Upper half of the tail fairing of an underwater vehicle; it floods and carries no pressure. Stations run aft from its front seam, angles from port over the top.
- Outside: 100 mm radius to station 105, then an 800 mm arc to 16.9 mm radius at 460. A lower half meets it at mid-height.
- Rings of 96.9 mm radius inside, tapped M3: station 5 at 16°, 74°, 106° and 164°; station 17 at 3° and 177°. Tail tip: M3 at 447, on the crown.
- At mid-height on both flanks 8 mm thick struts pass out from 148 to 258, and a cable gland 16.2 mm across at 269.
- On the crown: a 16 mm strobe at 38, amid four 3 mm posts on a 32 mm circle; a fin on 3.5 mm screws from inside at 270, 315 and 380, its 3 mm cable at 300.
- Air must escape. Painted; sun and cold water.

With no pressure to carry, the tail can be light plastic. The half shell has no undercut, so ABS is vacuum-formed over one plug, trimmed and drilled in a jig. Half a cylinder has π/2 = 1.57 times the area of its plan, so the sheet must be 5 mm thick to leave about 3 mm (5 / 1.57 = 3.2 mm). The crown stays thicker than the flanks: round the six holes for shoulder screws the outside is faced down to 3 mm in the jig, and where the wall comes out thinner, as it will on the flanks, 4 x 8 mm shim rings under the screw's head make up the difference, or the play below would grow by as much.

Plastic moves with heat more than the metal rings do, and a tight screw would crack its paint. The holes are 4.3 mm, for shoulder screws with a 4 mm shoulder that seats on the ring: a 3.3 mm shoulder leaves the shell 0.3 mm of play. Only the tip's screw is countersunk.

A notch in each lower edge, 4.5 mm high, clears the strut by 0.5 mm and ends in a 9 mm radius round the gland. That way the shell lifts off with the struts in place. The crown has holes for strobe, posts, fin and cable, and a 4 mm vent stands 10° beside it.

CAD program (build123d, mm):

```python
"""Upper tail shell."""

import functools
import math
from typing import NamedTuple
from build123d import *

HULL_R = 100  # outside radius; the axis lies at z = 0
SKIN = 3
SEAM_GAP = 0.15  # each panel ends this far short of its seam
SCREW_ROW = 5  # from a seam to its screws
PANEL_ANGLE = 16
TAIL_ANGLE = 3
VENT_D, VENT_ANGLE = 4, 100  # each flooded bay lets its air out just to starboard of the crown
CAGE_Y = 38
CAGE_R = 16
CAGE_POST_D = 3
OGIVE_Y, OGIVE_R, SHELL_END = 105, 800, 460
TAIL_BAND_Y = 17
TAIL_VENT_Y = 80
TIP_SCREW_Y = 447
SHOULDER_HOLE = 4.3
SEAM_NOTCH, GLAND_NOTCH_R = (146, 269, 4.5), 9  # the strut's notch ends round the pod's penetrator
FIN_LEAD_Y = 300
FIN_SCREW_YS = (270, 315, 380)
POD_Y = 280
POD_LEAD_Y = -11
PITCH = {2: 0.4, 3: 0.5, 4: 0.7, 5: 0.8, 6: 1, 10: 1.5, 12: 1, 16: 1}
CLEAR = {2: 2.4, 3: 3.4, 4: 4.5, 5: 5.5, 6: 6.6}
UP = (0, 0, 1)
AFT = (0, 1, 0)
PORT = (1, 0, 0)


def sketch(*points, on=Plane.XY):
    """A closed outline. As on a drawing, a corner may carry "C0.5" (chamfer) or "R3" (radius); "A800" reaches the point by an arc, which turns left if positive."""
    corners, path = [Vector(p[0], p[1]) for p in points], []
    for k, (p, c) in enumerate(zip(points, corners)):
        mark, size = (p[2][0], float(p[2][1:])) if len(p) > 2 else ("", 0)
        back, ahead = (corners[k - 1] - c).normalized(), (corners[(k + 1) % len(points)] - c).normalized()
        if mark == "C":
            path += [(c + back * size, 0), (c + ahead * size, 0)]
        elif mark == "R":
            leg = size / math.tan(math.acos(back.dot(ahead)) / 2)
            path += [(c + back * leg, 0), (c + ahead * leg, math.copysign(size, ahead.cross(back).Z))]
        else:
            path.append((c, size))
    edges = []
    for (a, _), (b, radius) in zip(path[-1:] + path, path):
        if radius:
            sag = radius - math.copysign(math.sqrt(max(radius**2 - (b - a).length ** 2 / 4, 0)), radius)
            edges.append(Edge.make_three_point_arc(a, (a + b) / 2 + (b - a).normalized().cross(Vector(UP)) * sag, b))
        elif (b - a).length > 1e-6:
            edges.append(Edge.make_line(a, b))
    return on * Face(Wire(edges))


def polar(r, angle):
    return r * math.cos(math.radians(angle)), r * math.sin(math.radians(angle))


def spot(at, way):
    """A place on a face, with its z pointing out of the work."""
    return Plane(origin=at, z_dir=way).location


def radial(angle, y, r):
    x, z = polar(1, angle)
    return Plane(origin=(r * x, y, r * z), x_dir=AFT, z_dir=(x, 0, z)).location


def round_about(angles, ys, r):
    return [radial(a, y, r) for y in ys for a in angles]


def on_level(points, z, way):
    return [spot((x, y, z), way) for x, y in points]


def beside(angle, axes=(0, 90, 180, 270)):
    return [a + s * angle for a in axes for s in (-1, 1)]


def ogive(y, depth=0):
    """The tail's radius at that distance from its seam, so deep under the skin."""
    return math.sqrt((OGIVE_R - depth) ** 2 - max(y - OGIVE_Y, 0) ** 2) - OGIVE_R + HULL_R


def on_tail(y, depth=0):
    """A place on top of the tail, square to the skin."""
    way = Vector(0, y - OGIVE_Y, ogive(y) + OGIVE_R - HULL_R).normalized()
    return Plane(origin=Vector(0, y, ogive(y)) - way * depth, x_dir=PORT, z_dir=way).location


class Holes(NamedTuple):
    """Like holes: plain, dimple (drilled so deep and no further), reamed, sunk (for a countersunk screw of size d), tapped (through) or blind (tapped so deep, and drilled on so much further)."""

    kind: str
    d: float
    depth: float
    spots: list
    further: float = 0

    @property
    def core(self):
        return self.d - PITCH[self.d]

    @property
    def drilled(self):
        return self.depth + max(self.further, 2 * PITCH[self.d]) if self.kind == "blind" else self.depth

    @property
    def threads(self):
        return [{"male": False, "d": self.d, "pitch": PITCH[self.d], "from": list(s.position), "to": list((s * Pos(0, 0, -self.depth)).position)} for s in self.spots]


def drill(*rows):
    for row in rows:
        with Locations(*row.spots):
            if row.kind == "sunk":
                CounterSinkHole(CLEAR[row.d] / 2, 1.12 * row.d, row.depth, 90)  # ISO 10642
            else:
                Hole(row.d / 2, row.depth)
            if row.kind == "blind":
                Hole(row.core / 2, row.drilled)


SHELL_SCREWS = Holes("plain", SHOULDER_HOLE, SKIN + 0.6, round_about([PANEL_ANGLE, *beside(PANEL_ANGLE, [90]), 180 - PANEL_ANGLE], [SCREW_ROW], HULL_R) + round_about([TAIL_ANGLE, 180 - TAIL_ANGLE], [TAIL_BAND_Y], HULL_R))
TIP_SCREW = Holes("sunk", 3, SKIN + 0.6, [on_tail(TIP_SCREW_Y)])
CAGE_POINTS = [polar(CAGE_R, a) for a in range(45, 360, 90)]
UPPER_SHELL_HOLES = [Holes("plain", CAGE_POST_D + 0.1, 6, on_level([(x, CAGE_Y + y) for x, y in CAGE_POINTS], HULL_R, UP)), Holes("plain", 16.2, 5, [on_tail(OGIVE_Y) * Pos(0, CAGE_Y - OGIVE_Y)]),
                     Holes("plain", 4, SKIN + 1, [on_tail(y) for y in FIN_SCREW_YS]), Holes("plain", 6, SKIN + 2, on_level([(0, FIN_LEAD_Y)], ogive(FIN_LEAD_Y), UP)), Holes("plain", VENT_D, SKIN + 1, round_about([VENT_ANGLE], [TAIL_VENT_Y], HULL_R))]


def tail_section(depth, start, end):
    nose = [(HULL_R - depth, start), (HULL_R - depth, OGIVE_Y)] if start < OGIVE_Y else [(ogive(start, depth), start)]
    return [(0, start), *nose, (ogive(end, depth), end, f"A{OGIVE_R - depth}"), (0, end)]


@functools.cache
def tail_shell():
    with BuildPart() as shell:
        revolve(sketch(*tail_section(0, SEAM_GAP, SHELL_END)), -Axis.Y, 180)
        revolve(sketch(*tail_section(SKIN, -1, SHELL_END + 1)), Axis.Y, mode=Mode.SUBTRACT)
        split(bisect_by=Plane.XY.offset(SEAM_GAP), keep=Keep.TOP)
        start, end, high = SEAM_NOTCH
        extrude(sketch((start, -1), (end, -1), (end, high), (start, high), on=Plane.YZ), HULL_R, both=True, mode=Mode.SUBTRACT)
        with Locations((0, POD_Y + POD_LEAD_Y)):
            Cylinder(GLAND_NOTCH_R, 2 * HULL_R, rotation=(0, 90, 0), mode=Mode.SUBTRACT)
        drill(SHELL_SCREWS, TIP_SCREW)
    return shell.part


with BuildPart() as shell:
    add(tail_shell())
    drill(*UPPER_SHELL_HOLES)

result = shell.part
```
